This part is the floor of a stovetop copper kettle. It takes heat from the stove and carries the water.

- Stove: a flat round plate, 260 mm across. The part covers at least 80% of it and does not overhang.
- Body: a copper cone, 242 mm across at its foot. Its foot ends in a flat flange, 0.6 mm thick and 247.8 mm in outside diameter, which lies on this part, centred on the same axis.
- The joint to the flange must carry the load by its shape; solder may only seal it.
- Load: up to 58 N of water pressure, spread over the whole floor.
- The kettle must not rock, empty or full.
- Drinking water at 100 °C above, stove heat below.
- 400 a year, with no budget for pressing dies.

The floor has to conduct heat, stay steady under 58 N and hold the body's flange. Half-hard copper, 0.8 mm thick, conducts well and solders to the copper body. Its upper face is tinned.

A flat floor rocks once heat or a knock bulges it downward, and held only at its edge, a disc this thin would sag about 0.7 mm under the water. So the floor is dished up by 1.5 mm in the middle and stands on a flat ring about 9 mm wide at its edge.

The edge turns up and back over the flange and covers it for 2.5 mm. The fold carries the load, and solder only seals it. It brings the outside to 250 mm, which covers 92% of the plate.

Without dies, the disc is spun with its edge upright. The edge is rolled down once the body stands in it, so the copper must still be ductile there.

CAD program (CadQuery, mm):

```python
"""Base."""

from math import cos, radians, sin
import cadquery as cq

T = 0.6  # the body's flange, which the edge is closed over
BASE_T = 0.8
BASE_D, BASE_FOLD = 250, 2.5
DISH, DISH_ANGLE, DISH_R = 1.5, 1.5, 100  # the floor is dished up, so that it stands on its rim, hot or full
FLANGE_R = BASE_D / 2 - BASE_T - T / 2

CROWN_R = DISH / (1 - cos(radians(DISH_ANGLE))) - DISH_R
DISH_END = (CROWN_R + DISH_R) * sin(radians(DISH_ANGLE))  # where the floor runs flat


def crown(angle, side):
    """A point of the dish's crown, on its upper (1) or lower (-1) face."""
    a, r = radians(angle), CROWN_R + side * BASE_T / 2
    return r * sin(a), BASE_T / 2 + DISH - CROWN_R + r * cos(a)


def foot(angle, side):
    """A point of the bend from the crown to the flat ring, on its upper (1) or lower (-1) face."""
    a, r = radians(angle), DISH_R - side * BASE_T / 2
    return DISH_END - r * sin(a), BASE_T / 2 + DISH_R - r * cos(a)


result = (
    cq.Workplane("XZ")
    # across the base, from its middle over the dish to the ring that it stands on
    .moveTo(*crown(0, -1))
    .threePointArc(crown(DISH_ANGLE / 2, -1), crown(DISH_ANGLE, -1))
    .threePointArc(foot(DISH_ANGLE / 2, -1), (DISH_END, 0))
    .lineTo(FLANGE_R, 0)
    # closed over the body's flange
    .threePointArc((BASE_D / 2, BASE_T + T / 2), (FLANGE_R, 2 * BASE_T + T))
    .lineTo(FLANGE_R - BASE_FOLD, 2 * BASE_T + T)
    .lineTo(FLANGE_R - BASE_FOLD, BASE_T + T)
    .lineTo(FLANGE_R, BASE_T + T)
    .threePointArc((FLANGE_R + T / 2, BASE_T + T / 2), (FLANGE_R, BASE_T))
    # back over the floor's upper face
    .lineTo(DISH_END, BASE_T)
    .threePointArc(foot(DISH_ANGLE / 2, 1), crown(DISH_ANGLE, 1))
    .threePointArc(crown(DISH_ANGLE / 2, 1), crown(0, 1))
    .close()
    .revolve(360, (0, 0, 0), (0, 1, 0))
)
```
